- Fixed upright pivot for a rotating camera head. Datum: its foot face, z up, in mm.
- Foot: bolted on a 10 mm plate with a 44.6 hole, by four M6 × 20 from below at (±22, ±22). The turning hub starts at z = 12.
- On the outside, upward: lip seal for a 45 shaft, z 14 to 22; two bearings of 35 bore, 26 to 40 and 61 to 75, with a loose spacer between; fixed gear wheel, 35 bore, 75 to 107.5, with a 10 × 8 × 22 key; encoder ring to 115.5; M35 × 1.5 lock nut to 123.5.
- Inside: a slip ring 22 across up to z = 32, held by three M3 on a 35 circle from below; a 16 hose to z = 63; above it a turning 12 tube.
- Loads: 50 N m bending, 14 N m torque.
- Sealed above the lip seal. 200 a year.

Every seat is round and on one axis, so the spindle is turned from C45. The outside steps down from a 76 mm flange to 45 mm for the seal and 35 mm for the rest. The 45 mm step ends at z = 26 and is the shoulder that the nut clamps the whole stack against. The flange is 10 mm thick, which gives the M6 screws their thread and leaves 2 mm under the hub.

The lip seal comes down over the shoulder's edge with the hub. A plain 0.5 mm chamfer would start at 44 mm, where a seal for a 45 mm shaft needs about 41.5 mm, so the lip could catch and be cut. The edge is therefore a smooth cone from 45 mm at z = 22.5, just above the seal, to 41.5 mm at z = 26; the face that is left still carries the bearing's inner ring.

The bore is 22.5 mm up to z = 66, for slip ring and hose, then 14 mm, which gives the 12 mm tube 1 mm all round. At the lower bearing the section is 35 over 22.5 mm: 50 N m / 3,490 mm³ = 14 MPa, far below yield. The narrower bore above keeps 5.5 mm of wall under the 5 mm deep keyway.

The keyway runs from z = 83 to 105, inside the gear wheel's length. A groove 32.6 mm across, at z = 112 to 115, lets the thread run out under the encoder ring.

The part in CadQuery (millimetres):

```python
"""Pan spindle."""

import math
import cadquery as cq

TILT_Z = 808
COLUMN_TOP = 622
SPINDLE_Z = COLUMN_TOP - TILT_Z
SPINDLE = dict(outside=[(76, 10), (45, 26), (35, 126)], inside=[(22.5, 66), (14, 126)], grooves=[(32.6, 112, 115.15)])
SEAL_CONE = (41.5, 3.5)  # small end and length of the cone on the shoulder's edge, which opens the seal's lip
SPINDLE_BOLTS = [(s * 22, t * 22) for s in (-1, 1) for t in (-1, 1)]
SLIP_RING_SCREWS = [(17.5 * math.cos(a), 17.5 * math.sin(a)) for a in map(math.radians, (0, 120, 240))]
PAN_KEY = (10, 8, 22)
PAN_KEY_Z = -92
PITCH = {2.5: 0.45, 3: 0.5, 4: 0.7, 5: 0.8, 6: 1, 8: 1.25, 12: 1.75}
KEY_DEPTH = {5: 3, 6: 3.5, 8: 4, 10: 5}  # DIN 6885, in the shaft, by the key's width


def tap(body, points, d, depth):
    """Blind threads up from z = 0, with the tap drill's hole beyond them."""
    drill = round(d - PITCH[d] + 0.01, 1)
    threads = cq.Workplane("XY").pushPoints(points).circle(d / 2).extrude(depth)
    drilled = cq.Workplane("XY").pushPoints(points).circle(drill / 2).extrude(depth + 2 * PITCH[d])
    return body.cut(threads).cut(drilled)


def keyway(body, z, key, shaft_d):
    """A round-ended seat for a key, on the shaft's +x side."""
    width, _, length = key
    floor = shaft_d / 2 - KEY_DEPTH[width]
    seat = cq.Workplane("YZ", origin=(floor, 0, z)).slot2D(length, width, 90).extrude(shaft_d - floor)
    return body.cut(seat)


(flange_d, flange_top), (seat_d, top), (shaft_d, end) = SPINDLE["outside"]
(wide_d, wide_end), (bore_d, _) = SPINDLE["inside"]
groove_d, groove_low, groove_high = SPINDLE["grooves"][0]
small_d, length = SEAL_CONE
edge = 0.5

# radius and z, up the outside and back down the bore; ends in M35 x 1.5
profile = [
    (flange_d / 2 - edge, 0),
    (flange_d / 2, edge),
    (flange_d / 2, flange_top - edge),
    (flange_d / 2 - edge, flange_top),
    (seat_d / 2, flange_top),
    (seat_d / 2, top - length),
    (small_d / 2, top),
    (shaft_d / 2, top),
    (shaft_d / 2, groove_low),
    (groove_d / 2, groove_low),
    (groove_d / 2, groove_high),
    (shaft_d / 2, groove_high),
    (shaft_d / 2, end - edge),
    (shaft_d / 2 - edge, end),
    (bore_d / 2 + edge, end),
    (bore_d / 2, end - edge),
    (bore_d / 2, wide_end + edge),
    (bore_d / 2 + edge, wide_end),
    (wide_d / 2, wide_end),
    (wide_d / 2, edge),
    (wide_d / 2 + edge, 0),
]

spindle = cq.Workplane("XZ").polyline(profile).close().revolve(360, (0, 0, 0), (0, 1, 0))
spindle = spindle.cut(cq.Workplane("XY").pushPoints(SPINDLE_BOLTS).circle(6 / 2).extrude(flange_top))
spindle = tap(spindle, SLIP_RING_SCREWS, 3, 7)
spindle = keyway(spindle, PAN_KEY_Z - SPINDLE_Z, PAN_KEY, shaft_d)

result = spindle
```
